Where the rear deck of a small robot's welded steel hull meets the lower frame of its front lid, a step is left open, and this part has to shut it against a water jet. Measured from the ground, the 2 mm rear deck has its underside at 528 mm and ends at the seam; it bends down into side walls 346 mm apart inside, with a 2 mm inner radius. A 6 mm doubler, welded under that deck with a continuous seam, stops 6 mm behind the seam between deck and frame, and 3 mm short of each side wall. The lid's 6 mm frame starts at the seam, with its top at 525 mm and its underside at 519 mm. Cables pass below, up to 492 mm high. The hull is welded from inside at this place, and ten are needed a year.

The gap to close is 3 mm high and runs from wall to wall, so one flat strip on edge does it. It is 346 mm long and 6 mm thick, which fills the space between the doubler and the seam. S235 matches the hull for welding, and laser cutting gives the finished outline with no further work.

The depth is the free choice. The strip is 20 mm deep, from 528 down to 508 mm. That leaves 11 mm below the lid's frame and 14 mm below the doubler, so a fillet weld can be laid along each from underneath. A strip that ended level with the frame would leave no corner to weld into. It stays 16 mm above the cables. The two upper corners are rounded to 2 mm to sit in the deck's bends, so no hole is left at the ends. Touching alone doesn't keep out a jet, so each end is also welded to its side wall from inside, and the bead fills the 3 mm beside the doubler right up to the deck.

CAD program (CadQuery, mm):

```python
"""Seam rib."""

import cadquery as cq

SEAM_X = -106
HULL_Y = 175
DECK_Z = 530
SHELL_T = 2
FRAME_T = 6
DECK_FRAME_Z = DECK_Z - 5

y, top, low = HULL_Y - SHELL_T, DECK_Z - SHELL_T, DECK_FRAME_Z - FRAME_T - 11

# shuts the step between the rear shell and the deck frame from wall to wall; both are welded to it from below
result = (
    cq.Workplane("XY", origin=(SEAM_X - FRAME_T, 0, low))
    .box(FRAME_T, 2 * y, top - low, centered=(False, True, False))
    .edges("|X and >Z")
    .fillet(2)
)
```
